Body of a sealed pneumatic gripper for wet machine tools. Datum: centre of base; X along the jaws, Y back, Z up, in mm.

- Two 21.97 jaws slide along X at Z 52, 10 outward each; closed, they reach X ±51. Lip rings 28 x 4 seal them.
- An oval piston, 56 x 32 over its seal, works between Z 9 and a roof at Z 30, at 8 bar.
- Rod guide on Z: 15 press fit, head 19 x 5.
- Keys from the back: 12 plugs at X ±20, Z 52; M3 screws 9.5 above and below.
- Cover under the cylinder: 58.7 x 44 x 4; M3 screws at ±21.5, ±18.
- Base plate: M5 at ±33, ±16.5; 5 dowels at ±35, 8; air at ±33, -10.
- Front plate: M6 at X ±33, 5 dowels at X ±25, one line.
- M5 supply hoses and chamber vent; two 4 round switches, 25 long, at back, X ±8.
- 600 a year, no dies.

One block must be cylinder, jaw guide and mounting, so I mill it from 7075-T6 bar and hard anodise it. The guide is honed and the cylinder lapped afterwards.

The guide block is 100 long; the cylinder block below is only 80, which leaves its end faces for the air ports. The guide bore runs straight through, so both jaws share one honed axis, and the top stays closed.

M5 heads sit 34 deep, at Z 36, below the bore's lowest point at Z 41, so their preload doesn't squeeze it. The counterbores leave 1 mm beside the bore.

Switch slots thin the pressurised back wall to 1.25 mm at the wider entry. Even a clamped flat wall that thin throughout would see 0.8 × 24² / (2 × 1.25²) ≈ 147 MPa, which 7075 carries. Each slot ends in a window 28 long for the switch.

The entry is 0.4 wider a side up to Z 10.1, so that the piston seal passes the lower air inlet untouched.

CAD program (CadQuery, mm):

```python
"""Housing."""

import cadquery as cq
from math import atan, degrees, radians, tan

PITCH = {3: 0.5, 4: 0.7, 5: 0.8, 6: 1.0}
TAP_DRILL = {d: round(d - pitch, 1) for d, pitch in PITCH.items()}
BREAK = 0.2  # broken edge at the mouth of a hole
LEAD_IN = 0.3  # 45 degree chamfer where two pieces are put together
SEAL_LEAD, SEAL_ANGLE = 0.5, 30  # radial size and angle of a chamfer that a seal passes
REAM_STOCK, REAM_ROOM = 0.2, 1  # a reamed hole is drilled so much smaller and deeper
DRILL_POINT = 140
LENGTH, DEPTH, HEIGHT = 100, 44, 70
FOOT_L, STEP_Z = 80, 28  # the cylinder block
CORNER_R, EDGE_R = 2.5, 2  # upright and top edges of the guide block
RELIEF, RELIEF_Z, RELIEF_RUN = 0.1, 32, 0.4  # the guide block stands back from the side mounting faces
GUIDE_L, GUIDE_W = LENGTH - 2 * RELIEF, DEPTH - 2 * RELIEF
RECESS_L, RECESS_H = 59, 4.2  # between the feet, for the cover
MOUNT_X, MOUNT_Y = 33, 16.5
MOUNT_D, MOUNT_HEAD_D = 5.3, 9  # for ISO 4762 M5
MOUNT_HEAD_DEPTH = 34  # the heads bear below the guide bore, so that their preload leaves it round
SIDE_D, SIDE_Z = 6.2, 26  # for M6 screws from the back
DOWEL_D, DOWEL_X = 5, 25  # H7, for ISO 8734 dowels
DOWEL_DEPTH = 5
FOOT_DOWEL_X, FOOT_DOWEL_Y = 35, 8
AXIS_Z, GUIDE_D = 52, 22  # honed to size after anodising
LIP_SEAL_D, LIP_SEAL_W = 28, 4  # sealing ring G 22 x 28 x 4
KEY_X = 20
KEY_D = 12
KEY_SCREW_M = 3
KEY_SCREW_Z = 9.5
KEY_SCREW_THREAD, KEY_SCREW_DRILLED = 6, 7.5
STROKE = 10
BORE_L, BORE_W = 56, 32  # oval, with round ends; lapped after anodising
PISTON_Z = 9
PISTON_H = 10
HUB_H = 1
ROOF_Z = PISTON_Z + PISTON_H + HUB_H + STROKE
ENTRY_STEP, ENTRY_Z = 0.4, 10.1  # the bore is wider up to here, so that the piston seal clears the air inlet on its way in
BUSH_D = 15
BUSH_HEAD_D, BUSH_HEAD_H, BUSH_HEAD_PLAY, BUSH_SUNK = 19, 5, 0.4, 0.2  # the air presses the head on its shoulder
BUSH_Z = ROOF_Z + BUSH_SUNK
SLOT_D, SLOT_MOUTH, SLOT_MOUTH_DEPTH, SLOT_X, SLOT_Y = 4.1, 2.5, 1.2, 8, 19.7  # C-slots
WINDOW_Z, WINDOW_L, WINDOW_W, WINDOW_FLOOR = 39, 28, 5, 17.7
SLOT_TOP = WINDOW_Z + WINDOW_W / 2
PORT_M, PORT_X, PORT_Z = 5, 27, 13  # M5 ports to ISO 16030
PORT_THREAD, PORT_DRILLED = 6.3, 8
LINE_Y, RISER_Y = -10, -12.5  # the lines from the end faces, and the risers on the lines from the front
FEED_M = 3
FEED_THREAD = 3.9
FEED_SEAT_D, FEED_SEAT = 5, 0.7  # for the adapter's O-rings 3 x 1
AIR_D = TAP_DRILL[FEED_M]  # all drilled air ways
SCALLOP_D, SCALLOP_H, SCALLOP_X, SCALLOP_Y = 13, 2, 22.1, -8.4  # from each riser into the cylinder
SCALLOP_Z = {-1: PISTON_Z - SCALLOP_H / 2, 1: ROOF_Z - SCALLOP_H}  # under and over the piston
SCREW_M = 3
SCREW_X = 21.5
SCREW_Y = 18
SCREW_THREAD, SCREW_DRILLED = 9, 10.5
SIDES = (-1, 1)
MOUNT_HOLES = [(i * MOUNT_X, j * MOUNT_Y) for i in SIDES for j in SIDES]
SIDE_HOLES = [(i * MOUNT_X, SIDE_Z) for i in SIDES]
FRONT_DOWELS = [(i * DOWEL_X, -DEPTH / 2, SIDE_Z) for i in SIDES]
FOOT_DOWELS = [(i * FOOT_DOWEL_X, FOOT_DOWEL_Y, 0) for i in SIDES]
FRONT_PORTS = [(i * PORT_X, -DEPTH / 2, PORT_Z) for i in SIDES]
END_PORTS = {i: (i * FOOT_L / 2, LINE_Y, PORT_Z) for i in SIDES}  # these take the hoses, clear of both mounting faces
FEED_PORTS = [(i * MOUNT_X, LINE_Y) for i in SIDES]
RISERS = {i: (i * PORT_X, RISER_Y, RECESS_H) for i in SIDES}
RISER_DEPTH = {-1: PORT_Z - RECESS_H, 1: ROOF_Z - RECESS_H}
KEY_HOLES = [(i * KEY_X, GUIDE_W / 2, AXIS_Z) for i in SIDES]
KEY_SCREWS = [(x, y, z + j * KEY_SCREW_Z) for x, y, z in KEY_HOLES for j in SIDES]
VENT = (0, GUIDE_W / 2, AXIS_Z)  # the wedge chamber breathes or is purged through a hose here
MOUTHS = {i: (i * GUIDE_L / 2, 0, AXIS_Z) for i in SIDES}
SCREWS = [(i * SCREW_X, j * SCREW_Y, RECESS_H) for i in SIDES for j in SIDES]
SLOTS = [(i * SLOT_X, SLOT_Y, RECESS_H) for i in SIDES]
DOWN, FRONT, BACK = (0, 0, -1), (0, -1, 0), (0, 1, 0)


def facing(tool, normal, *points):
    """The tool at places on a face with that outward normal."""
    return tool.newObject(
        [tool.val().moved(cq.Location(cq.Plane(point, normal=normal))) for point in points]
    )


def oval(z, inset=0):
    """The cylinder's outline at that height, drawn in by so much a side."""
    return cq.Workplane(origin=(0, 0, z)).slot2D(BORE_L - 2 * inset, BORE_W - 2 * inset)


def turned(*profile):
    """A round tool from (radius, height) points, with its mouth at the origin."""
    return cq.Workplane("XZ").polyline(profile).close().revolve(360, (0, 0, 0), (0, 1, 0))


def drill_tip(d):
    return d / 2 / tan(radians(DRILL_POINT / 2))


def countersunk_hole(d, depth, size):
    """A hole with a chamfer that a seal passes."""
    run = size / tan(radians(SEAL_ANGLE))
    return turned((0, 0), (d / 2 + size, 0), (d / 2, -run), (d / 2, -depth), (0, -depth))


def drilled_hole(d, depth):
    """A blind hole that ends in the drill's point."""
    return turned((0, 0), (d / 2, 0), (d / 2, -depth), (0, -depth - drill_tip(d)))


def finished_hole(d, depth, drill_d, drilled, size):
    """A chamfered hole, threaded or reamed, over the deeper drilled one."""
    return turned(
        (0, 0),
        (d / 2 + size, 0),
        (d / 2, -size),
        (d / 2, -depth),
        (drill_d / 2, -depth),
        (drill_d / 2, -drilled),
        (0, -drilled - drill_tip(drill_d)),
    )


def tapped_hole(m, thread, drilled):
    return finished_hole(m, thread, TAP_DRILL[m], drilled, BREAK / 2)


def dowel_hole():
    return finished_hole(DOWEL_D, DOWEL_DEPTH, DOWEL_D - REAM_STOCK, DOWEL_DEPTH + REAM_ROOM, BREAK)


# Cylinder block and guide block
guide_block = (
    cq.Workplane(origin=(0, 0, STEP_Z))
    .rect(LENGTH, DEPTH)
    .extrude(RELIEF_Z - STEP_Z)
    .edges("|Z")
    .fillet(CORNER_R)
    .faces(">Z")
    .wires()
    .toPending()
    .extrude(RELIEF_RUN, taper=degrees(atan(RELIEF / RELIEF_RUN)))
    .faces(">Z")
    .wires()
    .toPending()
    .extrude(HEIGHT - RELIEF_Z - RELIEF_RUN)
    .faces(">Z")
    .edges()
    .fillet(EDGE_R)
)
housing = (
    cq.Workplane()
    .rect(FOOT_L, DEPTH)
    .extrude(STEP_Z)
    .union(guide_block)
    .cut(cq.Workplane().rect(RECESS_L, DEPTH).extrude(RECESS_H))
)

# Oval cylinder with its wider entry, seat of the rod guide, and threads for the cover
housing = housing.cut(oval(RECESS_H).extrude(ROOF_Z - RECESS_H))
housing = housing.cut(oval(RECESS_H, -ENTRY_STEP).extrude(ENTRY_Z - RECESS_H))
for z, inset, size in ((RECESS_H, -ENTRY_STEP - SEAL_LEAD, SEAL_LEAD), (ENTRY_Z, -ENTRY_STEP, ENTRY_STEP)):
    housing = housing.cut(oval(z, inset).extrude(size / tan(radians(SEAL_ANGLE)), taper=SEAL_ANGLE))
bush_head = (
    cq.Workplane(origin=(0, 0, ROOF_Z))
    .circle((BUSH_HEAD_D + BUSH_HEAD_PLAY) / 2)
    .extrude(BUSH_SUNK + BUSH_HEAD_H)
)
bush_hole = countersunk_hole(BUSH_D, AXIS_Z - BUSH_Z - BUSH_HEAD_H, LEAD_IN)
housing = (
    housing.cut(bush_head)
    .cut(facing(bush_hole, DOWN, (0, 0, BUSH_Z + BUSH_HEAD_H)))
    .cut(facing(tapped_hole(SCREW_M, SCREW_THREAD, SCREW_DRILLED), DOWN, *SCREWS))
)

# Guide bore, seal seats, key holes and vent
housing = housing.cut(
    cq.Workplane("YZ").center(0, AXIS_Z).circle(GUIDE_D / 2).extrude(LENGTH / 2, both=True)
)
seal_seat = turned(
    (0, 0),
    (LIP_SEAL_D / 2 + LEAD_IN, 0),
    (LIP_SEAL_D / 2, -LEAD_IN),
    (LIP_SEAL_D / 2, -LIP_SEAL_W),
    (GUIDE_D / 2 + LEAD_IN, -LIP_SEAL_W),
    (GUIDE_D / 2, -LIP_SEAL_W - LEAD_IN),
    (0, -LIP_SEAL_W - LEAD_IN),
)
for side, mouth in MOUTHS.items():
    housing = housing.cut(facing(seal_seat, (side, 0, 0), mouth))
housing = (
    housing.cut(facing(countersunk_hole(KEY_D, GUIDE_W / 2, SEAL_LEAD), BACK, *KEY_HOLES))
    .cut(facing(tapped_hole(KEY_SCREW_M, KEY_SCREW_THREAD, KEY_SCREW_DRILLED), BACK, *KEY_SCREWS))
    .cut(facing(tapped_hole(PORT_M, PORT_THREAD, GUIDE_W / 2), BACK, VENT))
)

# Fixing holes
housing = (
    housing.faces(">Z")
    .workplane(origin=(0, 0, HEIGHT))
    .pushPoints(MOUNT_HOLES)
    .cboreHole(MOUNT_D, MOUNT_HEAD_D, MOUNT_HEAD_DEPTH)
    .cut(cq.Workplane("XZ").pushPoints(SIDE_HOLES).circle(SIDE_D / 2).extrude(DEPTH / 2, both=True))
    .cut(facing(dowel_hole(), FRONT, *FRONT_DOWELS))
    .cut(facing(dowel_hole(), DOWN, *FOOT_DOWELS))
)

# Air lines from the front
port = tapped_hole(PORT_M, PORT_THREAD, PORT_DRILLED)
housing = housing.cut(facing(port, FRONT, *FRONT_PORTS)).cut(
    facing(drilled_hole(AIR_D, DEPTH / 2 + LINE_Y), FRONT, *FRONT_PORTS)
)

# End ports, hose-free feeds, risers and scallops
for d, depth in ((FEED_SEAT_D, FEED_SEAT), (FEED_M, FEED_SEAT + FEED_THREAD), (AIR_D, PORT_Z)):
    housing = housing.cut(cq.Workplane().pushPoints(FEED_PORTS).circle(d / 2).extrude(depth))
for side in SIDES:
    scallop = (
        cq.Workplane(origin=(side * SCALLOP_X, SCALLOP_Y, SCALLOP_Z[side]))
        .circle(SCALLOP_D / 2)
        .extrude(SCALLOP_H)
    )
    housing = (
        housing.cut(facing(port, (side, 0, 0), END_PORTS[side]))
        .cut(facing(drilled_hole(AIR_D, FOOT_L / 2 - PORT_X), (side, 0, 0), END_PORTS[side]))
        .cut(facing(tapped_hole(FEED_M, FEED_THREAD, RISER_DEPTH[side]), DOWN, RISERS[side]))
        .cut(scallop)
    )

# Switch slots and their entry windows
slot_mouths = (
    cq.Workplane("XZ", origin=(0, DEPTH / 2, 0))
    .pushPoints([(x, SLOT_TOP / 2) for x, _, _ in SLOTS])
    .rect(SLOT_MOUTH, SLOT_TOP)
    .extrude(SLOT_MOUTH_DEPTH)
)
windows = (
    cq.Workplane("XZ", origin=(0, DEPTH / 2, 0))
    .pushPoints([(x, WINDOW_Z + WINDOW_L / 2) for x, _, _ in SLOTS])
    .slot2D(WINDOW_L, WINDOW_W, 90)
    .extrude(DEPTH / 2 - WINDOW_FLOOR)
)
housing = (
    housing.cut(facing(drilled_hole(SLOT_D, SLOT_TOP - RECESS_H), DOWN, *SLOTS))
    .cut(slot_mouths)
    .cut(windows)
)

result = housing
```
